- Main side member of a leg support, between a knee hinge and a sliding rod that sets the leg's length.
- Datum: the knee's hinge axis. The knee casting has a 25.1 mm socket from 32 to 52 mm out. Two M4 screws with 2.5 mm dog points enter it from below, 38 and 47 mm out, and must fix the casting's angle.
- At the far end a collar runs from 172 to 208 mm out, and is welded on. Its 25.2 mm seat for the tube ends at 185 mm.
- A 21.7 mm plastic guide slides inside, from the socket to the collar.
- Bending in use: zero at the hinge, up to 30 N m toward the collar when the patient pushes hard on the foot support. If the controls fail, the hinge runs onto its stop and puts 100 N m into the tube at the socket, of which about 70 N m is left beside the collar.
- A cloth sling wraps round the outside.
- 4,000 a year.

Both ends are fixed by neighbours, so this is stock tube sawn to 153 mm: from the socket's floor at 32 mm to the collar's seat at 185 mm. A 25 × 1.5 mm tube fits both seats and has a 22 mm bore, which leaves the guide 0.3 mm of play on diameter.

Its section modulus is 614 mm³, so 30 N m makes 49 MPa. That leaves room for the softening that welding causes beside the collar. The 100 N m of a control failure makes 163 MPa at the knee end, which keeps its full temper and yields at about 275 MPa. The 70 N m left beside the collar makes 114 MPa, and there welding brings the yield down to about 105 MPa. The tube can take a slight bend there but does not fold, which would need 87 N m. A frame that has been driven onto its stop is therefore checked for straightness, and for cracks at the weld, before it is used again.

6061-T6 welds well and takes powder coat. The coat adds 0.12 mm or more to the diameter and the socket has only 0.1 mm to spare, so the last 20 mm at the knee end is masked and the bore is plugged.

Two 2.6 mm holes through one wall, 6 and 15 mm from the knee end, receive the dog points. They are drilled after welding, with the frame in a jig, so they set the casting's angle from the finished frame and not from a tube that has moved in the heat.

The part in CadQuery (millimetres):

```python
"""Link tube. Its holes are drilled in the welded frame, and set the knee casting's angle.

Z runs from the tube's knee end, 32 mm out from the hinge axis, toward the collar; +X is down.
"""

import cadquery as cq

LINK_D = 25
LINK_WALL = 1.5
LINK_REACH = 208
COLLAR_L = 36
COLLAR_SEAT = 13
SLIP = 0.1
SOCKET_FLOOR = 32
SOCKET_SCREWS = (38, 47)
DOG_D = 2.5

LINK_L = LINK_REACH - COLLAR_L + COLLAR_SEAT - SOCKET_FLOOR

bores = (
    cq.Workplane("YZ", origin=(LINK_D / 2, 0, 0))
    .pushPoints([(0, x - SOCKET_FLOOR) for x in SOCKET_SCREWS])
    .circle((DOG_D + SLIP) / 2)
    .extrude(-LINK_D / 4)
)

tube = (
    cq.Workplane("XY")
    .circle(LINK_D / 2)
    .circle(LINK_D / 2 - LINK_WALL)
    .extrude(LINK_L)
    .cut(bores)
)

result = tube
```
